In a small slipping brake, a wave spring of 150 N has to press evenly on a friction lining. The lining is 28 mm inside and 36 mm outside. The spring is 26.6 to 35.6 mm across and touches at three crests. Your part goes between the two.

It sits on a hub 26 mm across with two flats, 24.4 mm apart, and must turn with that hub while it follows the lining as this wears. Half of the brake's 1.7 N m passes through it. From lining to circlip there are 4.5 mm: the spring takes 2 mm and a shim at least 0.5 mm. The brake is dry and slips only when it catches a running motor. Quantity: 1,500 a year.

A flat washer with a shaped bore does all of this. The bore is 26.3 mm with flats 24.6 mm apart. That leaves 0.2 mm across the hub's flats, so the ring slides freely as the lining wears but can't turn. Half the brake's torque, 0.85 N m, puts about 95 N on each flat.

Outside it is 36 mm, so it covers the whole lining. The pressure there is 150 N / 402 mm² = 0.37 MPa. It is 1.5 mm thick, within the 2 mm that spring and shim leave free, and spreads the load from the three crests.

The lining rubs on one face, so the ring is laser cut from 450 HB wear plate, which is flat and hard as bought. The bore's corners have 0.5 mm radii. Tumbling takes off the burr before blackening. The oil dip that usually follows is left out, and the ring is fitted free of grease: oil on the lining would cost the brake much of its torque.

The model, in CadQuery:

```python
"""Large clamp ring. It is drawn where it sits in the joint: the face at z = 48 lies on the lining, the one at z = 49.5 takes the spring."""

import cadquery as cq


class Module:
    """Sizes of a joint module, large and small. Z is its axis, from the output to the cap; X is the side port's axis."""

    def __init__(m, name):
        size = lambda large, small: large if name == "Large" else small
        # carrier
        m.carrier_back = size(38, 26)
        # brake
        m.brake_z = m.carrier_back + 0.5
        m.brake_d = size(36, 23)
        m.lining_z = m.brake_z + size(5.5, 4.4)
        m.lining_t = size(1, 0.5)
        m.star_z = m.lining_z + m.lining_t
        m.star_t = size(2, 1.5)
        m.clamp_z = m.star_z + m.star_t + m.lining_t
        m.clamp_t = size(1.5, 1)
        m.brake_nose_d, m.brake_flats = size((26, 24.4), (17, 15.8))


LARGE = Module("Large")


def top(z):
    return cq.Workplane("XY", origin=(0, 0, z))


m = LARGE

bore = (
    top(m.clamp_z)
    .circle((m.brake_nose_d + 0.3) / 2)
    .extrude(m.clamp_t)
    .intersect(top(m.clamp_z).rect(m.brake_flats + 0.2, m.brake_d).extrude(m.clamp_t))
    .edges("|Z")
    .fillet(0.5)
)

ring = top(m.clamp_z).circle(m.brake_d / 2).extrude(m.clamp_t).cut(bore)

result = ring
```
